- One of three cross members that a loaded pallet rests on.
- Datum: the cart's centre line, x across; heights from the top of its side rails.
- Supports: two rails, 50 mm wide, centred at x ±390. The bearer is welded on top of them.
- Ends: welded to the inner faces of two tray tubes at x ±560. These tubes are 50 mm high and must stand at least 15 mm above the pallet's underside.
- Pallet: 1,100 mm wide. Total payload 1,000 kg, so 3.3 kN on each bearer, with bumps to twice that.
- Exposed to rain; the ends are closed by the welds.
- Logger: on one of the three bearers a vibration logger is glued to the underside, from x −80 to +40 and over the full width.
- Nine a year.

Height is short here: the tray tubes are 50 mm high and need 15 mm above the seat, so the bearer can be at most 35 mm high. I lay a 50 × 30 mm tube flat. It leaves 20 mm of edge, and its 50 mm width spreads the load on the pallet's underside.

3.3 kN over 1,100 mm is 3 N/mm. Between the rails, with the overhangs helping, that bends the middle with 0.19 kN m. With 2 mm walls the stress is about 65 MPa, or 130 MPa in a bump, against 205 MPa of yield for 304 stainless.

The tube is sawn square to 1,120 mm and fits between the tray tubes. Running it out to them, and not stopping at the rails, supports the pallet's edges and ties the tray together.

A 4 mm hole in the underside vents the closed tube during welding and drains it afterwards. In the middle of the tube, the vibration logger would cover it on one of the three bearers, and that bearer couldn't drain. So the hole is at x = 100 mm on all three, where it clears the logger by at least 18 mm, whichever way round the tube is welded in.

The part in OpenSCAD (millimetres):

```openscad
// Bearer. The origin is the tube's centre, 15 mm above the tops of the side rails; y points up.

$fn = 96;
eps = 0.01;

TUBE = 50;
TUBE_WALL = 3;
TRAY_WALL = 2;
TRAY_R = 3;
TRAY_IN = 1120;  // seat for a T11 pallet, 10 clear each side
BEARER_H = 30;
VENT_D = 4;  // vent and drain in each closed tube

module rounded_rectangle(w, h, r) {
    offset(r = r) square([w - 2 * r, h - 2 * r], center = true);
}

module box_section(w, h, wall, r) {
    difference() {
        rounded_rectangle(w, h, r);
        rounded_rectangle(w - 2 * wall, h - 2 * wall, r - wall);
    }
}

// A tube along x whose underside is -y; holes are [x, diameter, depth from the underside].
module tube(w, h, wall, r, length, holes = []) {
    difference() {
        rotate([90, 0, 90])
            linear_extrude(length, center = true)
                box_section(w, h, wall, r);
        for (hole = holes)
            translate([hole[0], -w / 2 - eps, 0])
                rotate([-90, 0, 0])
                    cylinder(d = hole[1], h = hole[2] + eps);
    }
}

BEARER_VENT = [[100, VENT_D, 2 * TUBE_WALL]];  // clear of the logger, whichever way round the tube lies

module bearer() {
    tube(BEARER_H, TUBE, TRAY_WALL, TRAY_R, TRAY_IN, BEARER_VENT);
}

bearer();
```
